This long shaft takes the bend motion from a belt pulley at the tail of a robot's upper arm to a bevel pinion in the wrist. Another shaft, 10 mm thick with 8 mm ends, turns inside it at its own speed.

From the front face of the front bearing:
- bevel pinion, bore 17 with a flat 0.5 deep, from -9 to 0;
- bearings 17 x 35 x 10 at 0 to 10 and 847 to 857, the rear one free to slide 1 mm;
- pulley, bore 17 with a like flat, from 857 to 878.

The inner shaft runs in two sintered bushes, 8 x 12 x 10, at the ends and one polymer bush, 10 x 11 x 25, at the middle. The torque reaches 4 N m at up to 480 rpm, and the wrist gears 10.3 to 1 down from here. Twist shows at the welding wire. The arm around it is aluminium. 1,000 a year.

Twist sets the section, since 4 N m hardly stresses it. A tube of 20 by 11 mm winds up 4,000 x 860 / (79,000 x 14,270) = 0.003 rad between pulley and pinion. After the wrist's 10.3 to 1 that is 0.017°.

Precision tube in S355 already has the bore that the inner shaft and its middle bush need, so nobody drills a hole 887 mm deep. Only the ends are turned. Both go down to 17 mm, and the steps back the two bearings. The front seat is 0.01 over size, because that bearing locates the shaft. The rear bearing slides with the shaft in its housing as the aluminium arm grows.

Each end is bored to 12 mm, 12 deep, for a bush. That leaves a wall of 2.5 mm, or 2 under the milled flats, which is enough for 4 N m. The flats are 0.5 deep, to match pulley and pinion. The shaft is blackened against rust.

The part in CadQuery (millimetres):

```python
"""Bend shaft. z runs back from the wrist to the pulley; the front face of the front bearing is at z = -600."""

import cadquery as cq

UPPER_ARM = 720
PLATE_BACK = 257
PULLEY_LENGTH = 21
DRIVE_FLAT = 0.5
SHAFT_BEARING = (17, 35, 10)
WRIST_JOINT = 120
TUBE_FRONT = WRIST_JOINT - UPPER_ARM
PULLEY_END = PLATE_BACK + PULLEY_LENGTH

MODULE = 1
WRIST_GEAR, WRIST_IDLER, WRIST_PINION = 74, 31, 18  # teeth


def centres(a, b):
    return MODULE * (a + b) / 2


IDLER_X = centres(WRIST_GEAR, WRIST_IDLER)
BEVEL_X = IDLER_X + centres(WRIST_IDLER, WRIST_PINION)
APEX = BEVEL_X - UPPER_ARM
BUSH = (8, 12, 10)
BUSH_SEAT = 12

START = APEX + 34
FRONT_SHOULDER = TUBE_FRONT + SHAFT_BEARING[2]
BACK_SHOULDER = PLATE_BACK - SHAFT_BEARING[2]
FRONT_R, BODY_R, BACK_R = (17 + 0.01) / 2, 20 / 2, 17 / 2
SEAT_R, BORE_R = BUSH[1] / 2, 11 / 2
EDGE = 0.3
BORE_EDGE = (SEAT_R - BORE_R) / 2

# (radius, height) along the outside, front to back
outside = [
    (FRONT_R - EDGE, START),
    (FRONT_R, START + EDGE),
    (FRONT_R, FRONT_SHOULDER),
    (BODY_R - EDGE, FRONT_SHOULDER),
    (BODY_R, FRONT_SHOULDER + EDGE),
    (BODY_R, BACK_SHOULDER - EDGE),
    (BODY_R - EDGE, BACK_SHOULDER),
    (BACK_R, BACK_SHOULDER),
    (BACK_R, PULLEY_END - EDGE),
    (BACK_R - EDGE, PULLEY_END),
]

# (radius, height) along the bore, back to front
inside = [
    (SEAT_R + EDGE, PULLEY_END),
    (SEAT_R, PULLEY_END - EDGE),
    (SEAT_R, PULLEY_END - BUSH_SEAT),
    (BORE_R + BORE_EDGE, PULLEY_END - BUSH_SEAT),
    (BORE_R, PULLEY_END - BUSH_SEAT - BORE_EDGE),
    (BORE_R, START + BUSH_SEAT + BORE_EDGE),
    (BORE_R + BORE_EDGE, START + BUSH_SEAT),
    (SEAT_R, START + BUSH_SEAT),
    (SEAT_R, START + EDGE),
    (SEAT_R + EDGE, START),
]


def shaft_flat(r, start, end):
    """The room to mill away for a drive flat on the +x side."""
    return (
        cq.Workplane("YZ", origin=(r - DRIVE_FLAT, 0, (start + end) / 2))
        .rect(20, end - start)
        .extrude(DRIVE_FLAT + 0.1)
    )


shaft = (
    cq.Workplane("XZ")
    .polyline(outside + inside)
    .close()
    .revolve(360, (0, 0), (0, 1))
    .cut(shaft_flat(8.5, APEX + 30, TUBE_FRONT))
    .cut(shaft_flat(8.5, PLATE_BACK + 0.5, PULLEY_END + 4))
)

result = shaft
```
